Needed: 300 a year of the gear that sits on a servo motor's shaft and starts the reduction of a robot joint or a work spindle. Distances are from the motor's mounting face.

- Shaft: 18.98 mm, ending at 34 mm, with an M6 thread in its end. A 22 mm collar ends at 4 mm.
- Key: 6 mm wide, 20 mm of straight flank, standing 2.5 mm out of the shaft.
- Mating gear: module 2, 82 teeth, 20°, from 16 to 34 mm; centres 102 mm apart.
- Peak torque 15 N m, reversing, up to 4,500 rpm, in oil.
- Backlash 0.2 mm, half of it from this gear.
- Fitting must put no force through the motor's bearings.

A centre distance of 102 mm at module 2 leaves 20 teeth. Each of them works four times as often as a tooth of the mating gear, so I carburise 16MnCr5 for wear and grind the bore after hardening.

The bore is 19 mm, which slides on by hand with 0.02 mm of play. The broached keyway carries the torque: 15 / 0.0095 = 1,580 N on 20 × 2.5 mm, or 32 MPa.

The pinion is 30.5 mm long. From the collar it reaches 34.5 mm, half a millimetre past the shaft, so a washer under the end screw clamps the gear and not the shaft. The teeth are 20 mm wide and overlap the mating gear at both sides. The 34 mm hub lies just below their 35 mm root, so the hob runs out freely.

The model, in FreeCAD:

```python
"""Shoulder pinion. z = 0 is its free end, 34.5 mm from the motor's mounting face; z runs toward the motor, and the hub meets the collar at z = 30.5."""

import math
import FreeCAD as App
import Part
from FreeCAD import Vector

ORIGIN, Z_AXIS = Vector(0, 0, 0), Vector(0, 0, 1)


def polar(radius, angle, z=0):
    return Vector(radius * math.cos(math.radians(angle)), radius * math.sin(math.radians(angle)), z)


# the motor's shaft and key
SHAFT = 19
KEY_WIDTH, KEY_REACH = 6, 12.3

# the gear
MODULE, TEETH = 2, 20
GEAR_Z0, GEAR_Z1 = 0, 20
THINNED = 0.05  # its share of the backlash, in modules
TIP_D = MODULE * (TEETH + 2)

SHOULDER_PINION_L = 30.5
MAIN_HUB_D = 34
EDGE = 0.5


def pinion_blank():
    """Teeth from z = 0, and a hub toward the motor, with a chamfer at each end of the bore."""
    outside = [
        (TIP_D - 2 * EDGE, GEAR_Z0),
        (TIP_D, GEAR_Z0 + EDGE),
        (TIP_D, GEAR_Z1 - EDGE),
        (TIP_D - 2 * EDGE, GEAR_Z1),
        (MAIN_HUB_D, GEAR_Z1),
        (MAIN_HUB_D, SHOULDER_PINION_L - EDGE),
        (MAIN_HUB_D - 2 * EDGE, SHOULDER_PINION_L),
    ]
    inside = [(SHAFT + 1, 0), (SHAFT, 0.5), (SHAFT, SHOULDER_PINION_L - 0.5), (SHAFT + 1, SHOULDER_PINION_L)]
    return spun(outside + inside[::-1])


def spun(points):
    """A closed profile (diameter, z), revolved about z."""
    corners = [Vector(d / 2, 0, z) for d, z in points]
    profile = Part.Face(Part.makePolygon(corners + corners[:1]))
    # the seam lies in a tooth gap
    profile.rotate(ORIGIN, Z_AXIS, 180 / TEETH)
    return profile.revolve(ORIGIN, Z_AXIS, 360)


def flank(module, teeth, backlash):
    """Points (radius, half the tooth's angle in degrees) from root to tip, as a hob of 20 degrees leaves them."""
    pitch, pressure, corner = module * teeth / 2, math.radians(20), 0.3 * module
    base, thick = pitch * math.cos(pressure), math.pi * module / 4 - backlash / 2
    sunk = 1.25 * module - corner
    across = thick + sunk * math.tan(pressure) + corner / math.cos(pressure)
    points = []
    for lean in map(math.radians, (0, 40, 58, 70)):
        x, y = sunk * math.tan(lean) + corner * math.sin(lean), pitch - sunk - corner * math.cos(lean)
        points.append((math.hypot(x, y), (across + sunk * math.tan(lean)) / pitch - math.atan2(x, y)))
    low = max(points[-1][0], base)
    for share in (0.15, 0.4, 0.7, 1):
        radius = low + share * (pitch + 1.05 * module - low)
        angle = math.acos(base / radius)
        points.append((radius, thick / pitch + math.tan(pressure) - pressure - math.tan(angle) + angle))
    return [(radius, math.degrees(angle)) for radius, angle in points]


def spline(points):
    curve = Part.BSplineCurve()
    curve.interpolate(points)
    return curve.toShape()


def hob():
    """The tooth gaps; one tooth points along x."""
    half = 180 / TEETH
    sides = [[polar(r, half + way * (half - a), GEAR_Z0) for r, a in flank(MODULE, TEETH, THINNED * MODULE)] for way in (-1, 1)]
    beyond = polar(TIP_D / 2 + MODULE, half, GEAR_Z0)
    outline = Part.Wire([
        spline(sides[0]),
        Part.makeLine(sides[0][-1], beyond),
        Part.makeLine(beyond, sides[1][-1]),
        spline(sides[1]),
        Part.makeLine(sides[1][0], sides[0][0]),
    ])
    gap = Part.Face(outline).extrude(Vector(0, 0, GEAR_Z1 - GEAR_Z0))
    return [gap.rotated(ORIGIN, Z_AXIS, k * 360 / TEETH) for k in range(TEETH)]


def broach(length):
    return Part.makeBox(KEY_REACH, KEY_WIDTH, length, Vector(0, -KEY_WIDTH / 2, 0))


piece = pinion_blank()
piece = piece.cut(broach(SHOULDER_PINION_L))
piece = piece.cut(hob())

result = piece
Part.show(result)
```
